Please design the wall on the inside of the bend of a 90 degree busway elbow. It backs the bars, carries earth fault current and ends in an earth plate on each leg.

Measure from the point where the legs' middle planes cross. The wrapped bars' face lies 10 mm inside the middle plane and turns the corner at 9.5 mm radius. Two covers, 157 mm apart inside, have folded edges with 1.5 mm slots that end 67.75 mm from the middle plane. The covers run out to 200 mm. Their 4 mm buttons sit at 100 and 180 mm, 61 mm off the middle. Joint-cover screws need 13 mm holes at 162 mm, 42 mm off.

Each earth plate's inner face lies 54 mm off the middle, flat from 257 mm and ending at 349.5 mm. It is clamped with 38 kN. Keys 3 mm wide enter from above down to 64.5 mm over mid-height, at 313 mm on one leg and 318 mm on the other. The nearest bar spreads at 30 degrees from 210 mm. We need 2,000 a year.

One piece of sheet does all three jobs, so earth current crosses no joint between the two earth plates. I use 1.5 mm galvanised steel, which fits the covers' slots, laser cut and bent on a brake with an inside radius of 1.5 mm. Only the corner has 8 mm inside, which puts the outer face on the bars' 9.5 mm.

The flanges reach 67.75 mm from the middle and stop at 200 mm with the covers. At the corner the two legs' flanges would run into each other, so they are mitred. Beyond the flanges the wall is 151 mm high, the flat between the bends.

It splays from 203 to 240 mm at about 50 degrees. That is earlier and steeper than the bar beside it, so the gap to the bar grows along the whole splay. The notches are 4 mm wide for the 3 mm keys and 11 mm deep, which puts their floor at 64.5 mm. The wall is powder coated, with the earth faces masked. The flanges are masked too, on both sides, wherever a cover touches them. Some 0.07 mm of coat a side would make the sheet too thick for the 1.5 mm slots, and the buttons need bare zinc because they also earth the covers.

The model, in OpenSCAD:

```openscad
// Inner web: the wall on the inside of the bend (side -1).

$fn = 96;

WIDTH = 140;
HEIGHT = 160;
LEG = 200;
SHEET = 1.5;
BEND_R = 1.5;
CORNER_R = 8;  // inside the inner web; wraps, bars and outer web are concentric with it
FIXING_D = 13;  // for the joint covers of the run
FIXING_AT = 162;
FIXING_PITCH = 84;
CLINCH_AT = [100, 180];
CLINCH_PITCH = 122;
CLINCH_D = 4;
SPLAY_START = 203;
SPLAY_END = 240;
EARTH_R = 6;
NOTCH_AT = 318;  // for the keys of a joint pack
NOTCH_W = 4;
NOTCH_DEPTH = 11;
NOTCH_R = 4;
PACK_NOTCH_AT = 313;  // at the pack's end the two webs differ, so that the ends can't be swapped
MITRE_GAP = 0.5;  // each flange's mitre is set back this far along its leg, which leaves 0.7 between the two
POLES = ["L3", "L2", "L1", "N"];  // from the inside of the bend
BAR_T = 4;
FILM = 0.5;
PITCH = 25;
JOINT = 360;  // station of the bolt
END_T = 9.5;
SPLICE_T = 5;
TUBE = 20;
PLAY = 0.5;
LAYER = BAR_T + 2 * FILM;
STACK = len(POLES) * LAYER;
CORNER = STACK / 2 + SHEET + CORNER_R;  // station of the corner's centre
WEB_H = HEIGHT - 2 * (2 * SHEET + BEND_R);
HEM_R = SHEET / 2;
HEM_ROOT = WIDTH / 2 - HEM_R - SHEET;  // where the hems leave the cover and the flanges end
FLANGE_START = CORNER + MITRE_GAP;
CLINCHES = [for (at = CLINCH_AT) [-at, -CLINCH_PITCH / 2]];
EARTH_END = JOINT - TUBE / 2 - PLAY;
SLOT = BAR_T + 2 * SPLICE_T;  // between two insulators
EARTH = (len(POLES) - 1) / 2 * PITCH + SLOT / 2 + END_T;  // inner face of an earth plate

eps = 0.01;

function arc(centre, r, from, to) =
    let (steps = ceil($fn * abs(to - from) / 360))
    [for (i = [0:steps])
        let (a = from + (to - from) * i / steps)
        centre + r * [cos(a), sin(a)]];

function reversed(points) = [for (i = [len(points) - 1:-1:0]) points[i]];

// Channel: web and flanges, bent from one sheet
module channel_profile() {
    module core() {
        square([WIDTH - 2 * (BEND_R + SHEET), HEIGHT - 2 * SHEET - 2 * (BEND_R + SHEET)], center = true);
    }

    translate([-(STACK + WIDTH) / 2, 0])
        difference() {
            offset(r = BEND_R + SHEET) core();
            offset(r = BEND_R) core();
        }
}

module flange_area() {
    linear_extrude(HEIGHT, center = true)
        polygon([
            [-LEG - eps, -HEM_ROOT],
            [-HEM_ROOT - MITRE_GAP, -HEM_ROOT],
            [HEM_ROOT - MITRE_GAP, HEM_ROOT],
            [-LEG - eps, HEM_ROOT],
        ]);
}

module channel() {
    difference() {
        intersection() {
            translate([-LEG, 0, 0])
                rotate([90, 0, 90])
                    linear_extrude(LEG - FLANGE_START)
                        channel_profile();
            flange_area();
        }

        // fixing
        translate([-FIXING_AT, -FIXING_PITCH / 2, 0])
            cylinder(d = FIXING_D, h = HEIGHT, center = true);

        // clinches
        for (at = CLINCHES)
            translate(at)
                cylinder(d = CLINCH_D, h = HEIGHT, center = true);
    }
}

// Web and earth plate from above, drawn around their middle line
module strip_plan() {
    offset_y = -(STACK + SHEET) / 2;
    spread = -(EARTH + SHEET / 2);
    middle_r = BEND_R + SHEET / 2;
    splay = atan2(offset_y - spread, SPLAY_END - SPLAY_START);
    tangent = middle_r * tan(splay / 2);
    earth_bend = [-SPLAY_END - tangent, spread + middle_r];
    web_bend = [-SPLAY_START + tangent, offset_y - middle_r];

    function face(earth_r, web_r) = concat(
        [[-EARTH_END - eps, earth_bend[1] - earth_r]],
        arc(earth_bend, earth_r, -90, splay - 90),
        arc(web_bend, web_r, 90 + splay, 90),
        [[-CORNER, web_bend[1] + web_r]]
    );

    polygon(concat(
        face(BEND_R, BEND_R + SHEET),
        reversed(face(BEND_R + SHEET, BEND_R))
    ));
}

// Web and earth plate from the side, with the notch and its rounded mouth
module strip_elevation(notch_at) {
    mouth = -notch_at + NOTCH_W / 2;

    difference() {
        hull() {
            for (end = [-1, 1])
                translate([-EARTH_END + EARTH_R, end * (WEB_H / 2 - EARTH_R)])
                    circle(EARTH_R);
            translate([-LEG, -WEB_H / 2])
                square([LEG, WEB_H]);
        }

        // notch
        hull()
            for (z = [WEB_H / 2 - NOTCH_DEPTH + NOTCH_W / 2, WEB_H / 2])
                translate([-notch_at, z])
                    circle(d = NOTCH_W);

        // mouth
        difference() {
            translate([mouth - eps, WEB_H / 2 - NOTCH_R])
                square(NOTCH_R + eps);
            translate([mouth + NOTCH_R, WEB_H / 2 - NOTCH_R])
                circle(NOTCH_R);
        }
    }
}

// Half a wall, up to the start of the corner. Its splayed end is an earth plate.
module web_leg(notch_at) {
    channel();
    intersection() {
        linear_extrude(HEIGHT, center = true)
            strip_plan();
        rotate([90, 0, 0])
            linear_extrude(WIDTH)
                strip_elevation(notch_at);
    }
}

module corner() {
    translate([-CORNER, -CORNER, 0])
        rotate_extrude(angle = 90)
            translate([CORNER_R, -WEB_H / 2])
                square([SHEET, WEB_H]);
}

union() {
    web_leg(PACK_NOTCH_AT);
    corner();

    // the legs mirror each other in the diagonal
    rotate([0, 0, 90])
        mirror([0, 1, 0])
            web_leg(NOTCH_AT);
}
```
